In a magazine that slopes down at 17.5°, a small trolley rolls behind a stack of carton blanks and has to push it with at least 40 N by its weight alone. Without this part the trolley weighs 7.2 kg, with its centre of mass 19 mm behind its front face and 105 mm above the track. Its rollers touch the track 22 and 110 mm behind that face. Between its two stainless side cheeks 472.6 mm are free, and the cheeks end 128 mm behind the face. This part adds the missing weight, and the trolley must also stand by itself when no stack supports it. Twenty a year.

At 17.5°, 40 N takes 40 / (9.81 × 0.30) = 13.6 kg, so at least 6.4 kg are missing. Where they lie matters as much: the bare trolley's weight acts 14 mm in front of its face, ahead of the front rollers, and it would fall forward.

So the weight goes low and far back. I use a flat bar of 80 × 30 mm, sawn to 472.6 mm so that it just fills the space between the cheeks. It weighs 9 kg. It lies 4 mm above the track, with its rear edge level with the cheeks' ends.

The trolley then weighs 16.2 kg and pushes with 48 N before rolling friction. Its weight now acts 39 mm behind the face, 17 mm behind the front rollers' contact, so it stands alone. Stainless 304 can be welded to the cheeks and doesn't rust, and the bar needs only two saw cuts.

CAD program (CadQuery, mm):

```python
"""Follower weight. Lies low between the rollers, so that the follower stands on the slope by itself"""

import cadquery as cq

T13 = 12.7
TRAY_L = 470
FLAP = 40
BLANK_L = TRAY_L + 2 * FLAP
BED = 40
WHEEL_W = 14
FOLLOWER_L, FOLLOWER_GAP, WEIGHT_BAR = 128, 4, (80, 30)  # its cheeks' length, their height over the beds, and the bar between them
BED_X = BLANK_L / 2 + 2 - BED / 2
WHEEL_X = BED_X - WHEEL_W / 2 - 1  # the faces that the follower's rollers stand on

result = cq.Workplane("XY", origin=(0, FOLLOWER_L - WEIGHT_BAR[0], FOLLOWER_GAP)).box(
    2 * (WHEEL_X - T13), WEIGHT_BAR[0], WEIGHT_BAR[1], centered=(True, False, False)
)
```
